A toothed ring is wanted around the rotor of a magnetic clutch, to take the drive from a small motor running at up to 15,000 rpm. It should run quietly, both ways, with a smear of grease.

Heights are from the rotor's friction face.
- Motor pinion: steel, 7 teeth, normal module 0.7, 20° pressure angle, 20° right-hand helix, profile shift +0.25. Its teeth are 10 mm long, centred at 7.5 mm; its axis is 42.46 mm from the rotor's.
- Rotor: sintered steel, 69 mm across, 14 mm high. Its outside has 12 round notches, 1 mm deep, and a groove 0.8 mm deep from 6.5 to 8.5 mm.
- Chamber wall: 46.6 mm radius.

The clutch slips at 5.7 N m at most. 5,000 a year.

The centre distance settles the tooth count: 2 × 42.46 × cos 20° / 0.7 = 114, less the pinion's 7, gives 107 teeth. They are left-hand, with a shift of −0.25 to balance the pinion's.

Against a fast steel pinion I choose glass-filled nylon for quiet running. The ring is injection-moulded straight round the rotor, then the teeth are hobbed true to the rotor's bore, so moulding shrinkage doesn't end up in the mesh.

At slip the teeth carry 5.7 / 0.0399 = 143 N, or 16 N per mm on a 9 mm face. The pinion's 10 mm covers that face.

A 3.4 mm web joins a rim about 1.8 mm thick under the teeth to the rotor. It sits over the groove, which holds the ring against the helix's thrust of about 52 N. The plastic in the 12 notches takes the torque at roughly 8 MPa.

CAD program (build123d, mm):

```python
"""Reduction gear. z = 0 at mid face."""

from math import acos, atan, cos, degrees, pi, radians, sin, tan
from build123d import *

MODULE, HELIX, SHIFT, BACKLASH = 0.7, 20, 0.25, 0.06
GEAR_TEETH = 107
GEAR_Z = 23.5
GEAR_W = 9
GEAR_WEB = 3.4
GEAR_RIM_R = 37
ROTOR_Z, ROTOR_R, ROTOR_HUB_R, ROTOR_BORE_R, ROTOR_WEB, ROTOR_RIM, ROTOR_HUB = 16, 34.5, 13, 32, 3.5, 14, 17.8
ROTOR_BUSH = (10, 12, 15)
ROTOR_GROOVE = (6.5, 2, 0.8)
ROTOR_SLOTS = [(19, 21, 113), (27.6, 29.6, 115)]
ON_FLOOR = (Align.CENTER, Align.CENTER, Align.MIN)


def polar(radius, angle):
    return radius * cos(radians(angle)), radius * sin(radians(angle))


def turned(*points):
    """The (radius, z) section revolved about z."""
    with BuildPart() as part:
        with BuildSketch(Plane.XZ):
            Polygon(*points, align=None)
        revolve(axis=Axis.Z)
    return part.part


def tube(bore, outside, length):
    return turned((bore / 2, 0), (outside / 2, 0), (outside / 2, length), (bore / 2, length))


def sector(inner, outer, arc):
    """A part of a ring, with its middle on +x."""
    with BuildSketch() as ring:
        Circle(outer)
        Circle(inner, mode=Mode.SUBTRACT)
        Polygon((0, 0), *[polar(2 * outer, a) for a in (-arc / 2, 0, arc / 2)], align=None, mode=Mode.INTERSECT)
    return ring.sketch


def toothed(module, teeth, shift, helix=0, round_root=False):
    """The section of a 20 degree involute gear, a tooth on +x."""
    pressure = atan(tan(radians(20)) / cos(radians(helix)))
    pitch = module * teeth / 2 / cos(radians(helix))
    base, tip, root = pitch * cos(pressure), pitch + module * (1 + shift), pitch - module * (1.25 - shift)

    def flank(r, side):
        roll = acos(min(base / r, 1))
        half = (pi / 2 + 2 * shift * tan(radians(20))) / teeth - BACKLASH / 2 / pitch
        return r, side * degrees(half + tan(pressure) - pressure - tan(roll) + roll)

    foot, step = root + 0.45 * module * round_root, 360 / teeth
    rise = [foot, (foot + 2 * tip) / 3 - 0.3 * module, tip]
    with BuildSketch() as section:
        with BuildLine():
            for k in range(teeth):
                up, down = ([polar(r, a + k * step) for r, a in (flank(r, side) for r in rise)] for side in (-1, 1))
                ThreePointArc(*up)
                ThreePointArc(up[2], polar(tip, k * step), down[2])
                ThreePointArc(*down)
                ThreePointArc(down[0], polar(root, (k + 0.5) * step), polar(foot, flank(foot, -1)[1] + (k + 1) * step))
        make_face()
    return section.face()


def helical(teeth, shift, hand, width):
    """Helical teeth, z = 0 at mid face."""
    twist = hand * degrees(width * sin(radians(HELIX)) / (MODULE * teeth / 2))
    section = Pos(Z=-width / 2) * Rot(Z=-twist / 2) * toothed(MODULE, teeth, shift, HELIX)
    return Solid.extrude_linear_with_rotation(section, (0, 0, -width / 2), (0, 0, width), twist)


def rotor_outline():
    with BuildSketch() as outline:
        Circle(ROTOR_R)
        with PolarLocations(ROTOR_R + 1, 12):  # keys for the nylon gear
            Circle(2, mode=Mode.SUBTRACT)
    return outline.sketch


def flux_slots(rings, start=0):
    """Three slots in each ring, with thin webs between them."""
    with BuildSketch() as slots:
        with PolarLocations(0, 3, start_angle=start):
            add([sector(*ring) for ring in rings])
    return slots.sketch


def rotor_blank():
    """z = 0 on the friction face."""
    with BuildPart() as rotor:
        extrude(rotor_outline(), ROTOR_RIM)
        with Locations((0, 0, ROTOR_WEB)):
            Cylinder(ROTOR_BORE_R, ROTOR_RIM, align=ON_FLOOR, mode=Mode.SUBTRACT)
        Cylinder(ROTOR_HUB_R, ROTOR_HUB, align=ON_FLOOR)
        extrude(flux_slots(ROTOR_SLOTS), ROTOR_WEB, dir=(0, 0, 1), mode=Mode.SUBTRACT)
    return rotor.part


def make_clutch_rotor():
    """The rotor that the ring is moulded round, cut from the gear to leave its seat."""
    height, width, depth = ROTOR_GROOVE
    with BuildPart() as rotor:
        add(rotor_blank())
        with Locations((0, 0, height)):  # holds the gear against the thrust of its teeth
            add(tube(2 * (ROTOR_R - depth), 2 * ROTOR_R + 1, width), mode=Mode.SUBTRACT)
        Hole(ROTOR_BUSH[1] / 2)
    return rotor.part


def gear_recesses():
    """What is cored out inside the rim, on both sides of the web."""
    return [turned((0, way * GEAR_WEB / 2), (GEAR_RIM_R - 0.1, way * GEAR_WEB / 2), (GEAR_RIM_R + 0.1, way * GEAR_W), (0, way * GEAR_W)) for way in (-1, 1)]


with BuildPart() as gear:
    add(helical(GEAR_TEETH, -SHIFT, -1, GEAR_W))
    add(gear_recesses(), mode=Mode.SUBTRACT)
    Hole(ROTOR_R - 2)
    with Locations((0, 0, ROTOR_Z - GEAR_Z)):
        add(make_clutch_rotor(), mode=Mode.SUBTRACT)

result = gear.part
```
